This is the front arm of a bicycle's caliper brake. Axes start at the pivot, on the hub's front face: x down, y toward the cable, z rearward.

- Pivot: bush 12 mm outside, 8 mm long, with an 18 mm flange in front; a washer bears at z 8.2.
- Release cam, 13.85 mm, at x 12.8, y 59.7, z -2.5 to 4.2, with its retaining washer at z -2.8. The wire pulls it upward with 600 N at z 10.2. Its lever turns on the rear face and stops on a flat 8.2 mm from the cam's centre, toward the pivot.
- Brake shoe: M5 bolt along y at z -1.8, adjustable from x 39 to 51; shoe face at y -27.5, clamped thickness 6 mm. Drag 350 N forward.
- Spring block, 3.4 mm thick, 5.4 mm between rims, at x 22, y -28, z 22.5; it pushes outward and must not jump off.
- The other arm's nose, at z 10 to 16.4, stops opening.
- Wet roads; 60,000 a year.

The wire bends the arm in its plane while the drag bends and twists it. I estimate up to 355 MPa at the cam's eye, still to be tested, so the arm is drop forged in 7075-T6. Sections change gently, edges are rounded and the sides have 3 degrees of draft.

The cam's eye is 19 mm across with a 14 mm bore, which leaves a 2.5 mm ring, thinned by the draft to 2.1 mm at its front face. The neck flares from about 10 to 16 mm as it meets the ring and backs it against the wire's pull. Its machined end is also the lever's stop.

The leg is 6 mm thick, with a 6 mm slot that lets the M5 bolt sit anywhere from 39 to 51 mm. A lug 5 mm wide is undercut by 3.6 mm for the spring block, and its roof keeps the block in. A shoulder cut behind the hub meets the other arm's nose.

Bores, faces, slot and undercut are milled in three set-ups, then the arm is polished and anodised.

The model, in CadQuery:

```python
"""C arm. Here z starts at the shoe bolt's axis, 1.8 mm in front of the hub's front face, so each z is the brief's plus 1.8."""

import math
import cadquery as cq

OPEN = 9  # degrees that each arm stands open from where its leg is parallel to the rim
BOSS_D, BOSS_T, C_BOSS_Z = 19, 8.2, 1.8
BUSH_D = 12
BUSH_WALL = 1
MIDDLE_WASHER = (10.5, 18, 1)
END_PLAY = 0.05
Y_BOSS_Z = C_BOSS_Z + BOSS_T + MIDDLE_WASHER[2] + END_PLAY
SEAT_Z = Y_BOSS_Z + BOSS_T + BUSH_WALL
COIL_PITCH = 2.3
LEG_ANGLE = 43.5
SPRING_X, SPRING_HALF, SPRING_Z = -7.3, 8, SEAT_Z + 1.7  # the spring's straight middle: x, half its length, z
TO_LUG = 34
LEG_Z = SPRING_Z + COIL_PITCH
BLOCK_T = 3.4
BLOCK_THIN = 2.1
LUG_W, LUG_REACH, LUG_GAP = 5, 2, BLOCK_T + 0.2
RECESS_Z, RECESS_BACK, RECESS_R = 21.5, 3.3, 1.7
RECESS = [(-16, -9), (-16, RECESS_BACK), (-LUG_W / 2, RECESS_BACK), (-LUG_W / 2, -LUG_REACH), (LUG_W / 2, -LUG_REACH),
          (LUG_W / 2, RECESS_BACK + 0.6), (10.5, 1.2), (8, -9)]  # round the lug: along the wire, and outward from it
DRAFT, EDGE_R, STOCK = 3, 1.6, 1
LEG_IN, LEG_OUT, LEG_END = 27.5, 33.5, 60.2
INNER_FLAT, RUNOUT_R = (33.5, 16), 6  # x where a leg's inner face starts, and its top
OUTER_FLAT, OUTER_FLAT_D, OUTER_FLAT_R = (39, 1), 19.05, 2.286  # x, z of the round end of its outer face
REACH_MIN = 39.5
REACH_MAX = 50.5
SHOE_SLOT_W = 6
NOSE_ANGLE = 219
NOSE_R = 1.8
BOSS_ROOM_R = 10.2
LEG_ROWS = [(x, LEG_IN - STOCK, x, LEG_OUT + STOCK, low, high, 0) for x, low, high in
            [(44, -6.6, 9.7), (49, -6.5, 8.7), (53.5, -6.3, 7.8), (57, -5.8, 7), (59.5, -4.2, 5.3), (LEG_END, -2, 2.4)]]
C_ROWS = [(20, 56, 3.8, 58.5, -0.9, 9.3, 0.3), (16.2, 45.5, 5.5, 47.5, 1, 9.2, 0.7),  # the neck flares into the cam eye, and backs its ring against the wire's pull
          (14.5, 37, 5, 39.5, 3.3, 9.2, 0.9),
          (12.7, 29, 2, 31.5, 3.5, 9.2, 1), (11, 21, -1.5, 23.5, 3.5, 9.3, 1), (9.5, 14, -5, 15.5, 3.3, 9.5, 1),
          (8.7, 7, -8.3, 7.5, 2.8, 10.5, 1), (8.7, 0.5, -10, -0.5, 2.5, 13, 1), (9.3, -5.5, -8, -8.5, 2.6, 15.8, 1),
          (10.5, -11, -3, -15.5, 3.4, 17.3, 1.3), (13, -16, 3, -21, 5, 18, 1.7), (16.2, -19.8, 9, -25.7, 6.6, 19.7, 2),
          (20, -23, 14.5, -30, 8, 25, 2.2), (25, -25.2, 20, -33.5, 7.8, 28.7, 2.5), (29.5, -26.4, 26.5, -35.7, 3, 22.5, 2.4),
          (34, -26.5, 33, -35.5, -6.5, 14, 0.8), (39, -26.5, 39, -34.6, -6.8, 10.7, 0),
          *[(xi, -yi, xo, -yo, *rest) for xi, yi, xo, yo, *rest in LEG_ROWS]]
C_PARTING = (-30, [(-80, 6), (9.5, 6), (25, 14), (34, 16), (40, 12), (46, 5), (51, 1.5), (57, 0), (100, 0)])
CAM_AT, CAM_EYE_D, CAM_EYE_Z, CAM_EYE_T = (12.8, 59.7), 19, -1, 7
CAM_D = 14
LEVER_STOP = 8.2
SHOULDER_ANGLE = -100


def radial(radius, angle):
    a = math.radians(angle)
    return cq.Vector(radius * math.cos(a), radius * math.sin(a), 0)


def parting_height(parting, x, y):
    angle, points = parting
    s = radial(1, angle).dot(cq.Vector(x, y, 0))
    return next(z0 + (z1 - z0) * (s - s0) / (s1 - s0) for (s0, z0), (s1, z1) in zip(points, points[1:]) if s <= s1)


def rounded(plane, points, radius):
    """The edges of an open polyline on a plane, with its corners rounded."""
    return cq.Wire.makePolygon([plane.toWorldCoords(p) for p in points]).fillet(radius).Edges()


def arm_section(row, parting):
    """A rounded section that is widest at the parting and leans in by the draft to both dies."""
    xi, yi, xo, yo, bottom, top, taper = row
    across = cq.Vector(xo - xi, yo - yi, 0)
    width, lean = across.Length, math.tan(math.radians(DRAFT))
    inner, outer = parting_height(parting, xi, yi), parting_height(parting, xo, yo)
    plane = cq.Plane((xi, yi, 0), across, across.cross(cq.Vector(0, 0, 1)))
    edges = []
    for z, narrow in ((top, 0), (bottom, taper)):
        points = [(0, inner), (lean * abs(z - inner) + narrow / 2, z), (width - lean * abs(z - outer) - narrow, z), (width, outer)]
        edges += rounded(plane, points, EDGE_R + narrow / 2)
    return cq.Wire.assembleEdges(edges)


def arm_loft(rows, parting):
    """The rows' corners are eased, so that the loft flows and doesn't ripple."""
    eased = [[a + t * (b - a) for a, b in zip(p, q)] for p, q in zip(rows, rows[1:]) for t in (0.25, 0.75)]
    return cq.Solid.makeLoft([arm_section(row, parting) for row in [rows[0], *eased[1:-1], rows[-1]]])


def forged_boss(diameter, bottom, middle, top):
    lean = math.tan(math.radians(DRAFT))
    return (
        cq.Workplane("XZ")
        .polyline([(0, bottom), (diameter / 2 - lean * (middle - bottom), bottom), (diameter / 2, middle),
                   (diameter / 2 - lean * (top - middle), top), (0, top)])
        .close()
        .revolve(360, (0, 0, 0), (0, 1, 0))
        .faces("|Z").edges().fillet(1.3)
    )


def lug_plane(side, z):
    """On an arm, where the spring's leg passes the lug: x along the wire, y outward."""
    at = cq.Vector(SPRING_X, SPRING_HALF, 0) + radial(TO_LUG, LEG_ANGLE)
    at = radial(at.x, -OPEN) + radial(at.y, 90 - OPEN)
    return cq.Plane((at.x, side * at.y, z), radial(1, side * (LEG_ANGLE - OPEN)), (0, 0, side))


def arm_cuts(side, boss_z, wall):
    """What is machined off both arms alike; wall is how far the lug's root stands from the wire's centre."""
    bore = cq.Workplane("XY", origin=(0, 0, boss_z)).circle(BUSH_D / 2).extrude(BOSS_T)
    room_below = cq.Workplane("XY", origin=(0, 0, boss_z)).circle(BOSS_ROOM_R).extrude(-2 * STOCK)
    room_above = cq.Workplane("XY", origin=(0, 0, boss_z + BOSS_T)).circle(BOSS_ROOM_R).extrude(12)
    # leads the bush in, and clears the bend of its flange
    lead = cq.Solid.makeCone(BUSH_D / 2 + BUSH_WALL, BUSH_D / 2, BUSH_WALL,
                             cq.Vector(0, 0, boss_z + BOSS_T * (side > 0)), cq.Vector(0, 0, -side))

    plane = lug_plane(side, RECESS_Z)
    closing = cq.Edge.makeLine(plane.toWorldCoords(RECESS[-1]), plane.toWorldCoords(RECESS[0]))
    outline = cq.Wire.assembleEdges([*rounded(plane, RECESS, RECESS_R), closing])
    recess = cq.Solid.extrudeLinear(outline, [], cq.Vector(0, 0, 10))
    undercut = (  # the undercut, which leaves the lug's roof
        cq.Workplane(lug_plane(side, LEG_Z))
        .center(0, wall - 3)
        .rect(LUG_W + 2 * RECESS_R, 6)
        .extrude(LUG_GAP / 2, both=True)
    )

    inner_flat = (
        cq.Workplane("XY", origin=(LEG_END, side * (LEG_IN - RUNOUT_R), INNER_FLAT[1]))
        .slot2D(2 * (LEG_END - INNER_FLAT[0]) + 2 * RUNOUT_R, 2 * RUNOUT_R)
        .extrude(-30)
    )
    outer_flat = (
        cq.Workplane("XZ", origin=(LEG_END, side * LEG_OUT, OUTER_FLAT[1]))
        .slot2D(2 * (LEG_END - OUTER_FLAT[0]) + OUTER_FLAT_D, OUTER_FLAT_D)
        .extrude(-side * 6)
        .faces(">Y" if side < 0 else "<Y").edges().fillet(OUTER_FLAT_R)
    )
    shoe_slot = (
        cq.Workplane("XZ", origin=((REACH_MIN + REACH_MAX) / 2, side * LEG_IN, 0))
        .slot2D(REACH_MAX - REACH_MIN + SHOE_SLOT_W, SHOE_SLOT_W)
        .extrude(-side * (LEG_OUT - LEG_IN))
    )
    return (
        bore.union(room_below).union(room_above).union(lead)
        .union(recess).union(undercut)
        .union(inner_flat).union(outer_flat).union(shoe_slot)
    )


def c_forging():
    middle = parting_height(C_PARTING, 0, 0) - 0.3
    return (
        cq.Workplane(obj=arm_loft(C_ROWS, C_PARTING))
        .union(forged_boss(BOSS_D, C_BOSS_Z - STOCK, middle, C_BOSS_Z + BOSS_T + STOCK))
        .union(forged_boss(CAM_EYE_D, CAM_EYE_Z - STOCK, middle, middle + 2.3).translate((*CAM_AT, 0)))
    )


arm = c_forging().cut(arm_cuts(-1, C_BOSS_Z, BLOCK_THIN))

# shoulder for the nose
nose = cq.Plane((0, 0, C_BOSS_Z + BOSS_T), radial(1, NOSE_ANGLE + 2 * OPEN), (0, 0, 1))
arm = arm.cut(cq.Workplane(nose).center(10, NOSE_R - 10).rect(20, 20).extrude(12))

cam = cq.Plane((*CAM_AT, CAM_EYE_Z), radial(1, SHOULDER_ANGLE), (0, 0, 1))
arm = arm.cut(cq.Workplane(cam).circle(CAM_D / 2).extrude(12))
arm = arm.cut(cq.Workplane(cam).circle(CAM_EYE_D).extrude(-2))
# shoulder that stops the lever both ways
arm = arm.cut(cq.Workplane(cam).workplane(offset=CAM_EYE_T).center(LEVER_STOP - 10, 0).rect(20, 24).extrude(6))

result = arm
```
